- Job: carry a flat circuit board on the domed thorax of a live cockroach.
- Datum: x = 0 on the body's centreline, +y toward the head, z from the floor. All in mm.
- Below: three overlapping shields with rear edges at y = 0.5, -6.5 and -13. The moving abdomen starts behind the last.
- Half width / back height: 7.4 / 13.2 at y = 7; 9.1 / 14.1 at 0.5; 10.8 / 14.4 at -6.5; 11.5 / 14.4 at -13. Sections are near elliptical, with flank edges at z = 8. Two humps, 1.5 high, at x = ±4, y = 6.8, with a dip of 0.6 between.
- Individual animals differ slightly.
- Above: board underside at z = 16, 18 wide and 33 long, centred on x = y = 0.
- A tape 10 wide and 0.06 thick crosses under the board at y = -0.6.
- Load: 0.15 N in any direction, acting as high as z = 34; the animal may roll over.
- Keep it light. 20 a year.

The seat must be flat above, domed below, and forgiving of each animal's shape. I print it in elastic resin, flat top down, so the columns need no supports.

The platform is 16 × 20 × 1.2 mm. It stays inside the board's width and ends 0.2 mm ahead of the abdomen, yet reaches all three shields.

Along the middle of the ridge only about 1 mm or less remains, so a solid vault of 6.1 × 14.2 mm fills it. Around it stand 34 columns, 1.5 mm square. They weigh less than a solid skirt and give individually. I leave out any that would reach past 87 % of the half width, where the flank falls away steeply.

All feet are cut to the skin with 0.03 mm for glue. With the animal on its side, 0.15 N × 20 mm on a section modulus of 310 mm³ loads the glue to 10 kPa.

A recess 10.4 mm wide and 0.09 mm deep takes the tape and its glue, so the board still sits flat.

The model, in build123d:

```python
"""Saddle. A platform on a vault and a field of columns, their feet cut to the three shields."""

import functools
import math
from build123d import *

SKIN = [
    (-46.0, 2.2, 6.2, 6.9, 7.6),
    (-44.3, 5.3, 5.2, 7.0, 9.0),
    (-41.0, 8.3, 4.4, 7.2, 10.7),
    (-37.0, 10.1, 4.0, 7.5, 12.0),
    (-29.0, 11.3, 3.9, 8.0, 13.5),
    (-21.0, 11.6, 4.0, 8.2, 14.3),
    (-13.0, 11.5, 4.5, 8.2, 14.4),
    (-6.5, 10.8, 4.7, 7.9, 14.4),
    (0.5, 9.1, 4.8, 7.7, 14.1),
    (4.0, 8.4, 5.5, 7.8, 13.8),
    (7.0, 7.4, 6.8, 8.0, 13.2),
    (9.5, 6.1, 7.5, 8.3, 11.8),
    (10.8, 4.9, 7.9, 8.5, 10.4),
    (11.5, 3.5, 8.2, 8.6, 9.2),
]
NOSE_Y = SKIN[-1][0]
SHIELD_EDGES = [0.5, -6.5, -13.0]  # rear edges of the three thoracic shields
TUCK = 0.35
HOOD_RELIEF = [(-4.0, 6.8, 1.5, 2.3), (4.0, 6.8, 1.5, 2.3), (0, 7.6, -0.6, 2.2)]
GLUE = 0.03
SADDLE_W, SADDLE_L, SADDLE_T, SADDLE_Y, SADDLE_TOP = 16.0, 20.0, 1.2, -2.8, 16.0
COLUMN, COLUMN_PITCH, COLUMN_COUNT, COLUMN_REACH = 1.5, (2.3, 2.55), (7, 8), 5.5
VAULT_W, VAULT_L = 6.1, 14.2
TAPE_W = 10.0
TAPE_T = 0.06
TAPE_Y = -0.6


def skin(y):
    """Half width, belly, flank and back at y, on a smooth curve through the rows."""
    k = max(i for i in range(len(SKIN) - 1) if i == 0 or SKIN[i][0] <= y)
    before, a, b, after = SKIN[max(k - 1, 0)], SKIN[k], SKIN[k + 1], SKIN[min(k + 2, len(SKIN) - 1)]
    step = b[0] - a[0]
    t = (y - a[0]) / step
    sizes = []
    for i in range(1, 5):
        rise_a, rise_b = step * (b[i] - before[i]) / (b[0] - before[0]), step * (after[i] - a[i]) / (after[0] - a[0])
        sizes.append((1 - t) ** 2 * ((1 + 2 * t) * a[i] + t * rise_a) + t * t * ((3 - 2 * t) * b[i] + (t - 1) * rise_b))
    return sizes


def skin_point(y, angle, inset=0.0, sizes=None):
    """A point of the skin; the angle runs from the ridge of the back toward the right flank."""
    half, belly, flank, back = sizes or skin(y)
    x, up = (half - inset) * math.sin(math.radians(angle)), math.cos(math.radians(angle))
    relief = sum(height * math.exp(-((math.dist((x, y), at) / spread) ** 2)) for *at, height, spread in HOOD_RELIEF)
    return Vector(x, y, flank + ((back - flank + relief if up > 0 else flank - belly) - inset) * up)


def section(y, inset=0.0, sizes=None):
    """Across the body at y."""
    points = [skin_point(y, angle, inset, sizes) for angle in range(-180, 180, 10)]
    return Face(Wire([Edge.make_spline(points, periodic=True, parameters=list(range(len(points) + 1)))]))


def plate(front, rear, proud=0.0):
    """Sections of one overlapping plate."""
    return [section(front, TUCK - proud), section((front + rear) / 2, TUCK / 5 - proud), section(rear, -proud)]


def blended(sections):
    """A body lofted through many sections, four at a time, so that it does not swing between them."""
    skins = [Shell.make_loft([face.outer_wire() for face in sections[k : k + 4]]) for k in range(0, len(sections) - 1, 3)]
    return Solid(Shell([sections[0], *(face for part in skins for face in part.faces()), sections[-1]]))


@functools.cache
def shields(proud=0.0):
    """The outside of the thorax: the hood and two more shields, each overlapping the next."""
    with BuildPart() as outside:
        add(blended([section(NOSE_Y + (SHIELD_EDGES[0] - NOSE_Y) * (k / 12) ** 1.4, -proud) for k in range(13)]))
        for front, rear in zip(SHIELD_EDGES, SHIELD_EDGES[1:]):
            loft(plate(front, rear, proud))
    return outside.part


grid = GridLocations(*COLUMN_PITCH, *COLUMN_COUNT).local_locations
feet = [p for p in grid if abs(p.position.X) > VAULT_W / 2 or abs(p.position.Y) > VAULT_L / 2]
feet = [p for p in feet if abs(p.position.X) + COLUMN / 2 < 0.87 * skin(SADDLE_Y + p.position.Y)[0]]
with BuildPart() as saddle:
    top = Plane((0, SADDLE_Y, SADDLE_TOP))
    with BuildSketch(top):
        RectangleRounded(SADDLE_W, SADDLE_L, 0.5)
    extrude(amount=-SADDLE_T)
    with BuildSketch(top):
        Rectangle(VAULT_W, VAULT_L)
        with Locations(*feet):
            Rectangle(COLUMN, COLUMN)
    extrude(amount=-COLUMN_REACH)
    add(shields(GLUE), mode=Mode.SUBTRACT)
    with Locations((0, TAPE_Y, SADDLE_TOP)):  # the wrap passes through this recess
        Box(SADDLE_W, TAPE_W + 0.4, 2 * (TAPE_T + GLUE), mode=Mode.SUBTRACT)

result = saddle.part
```
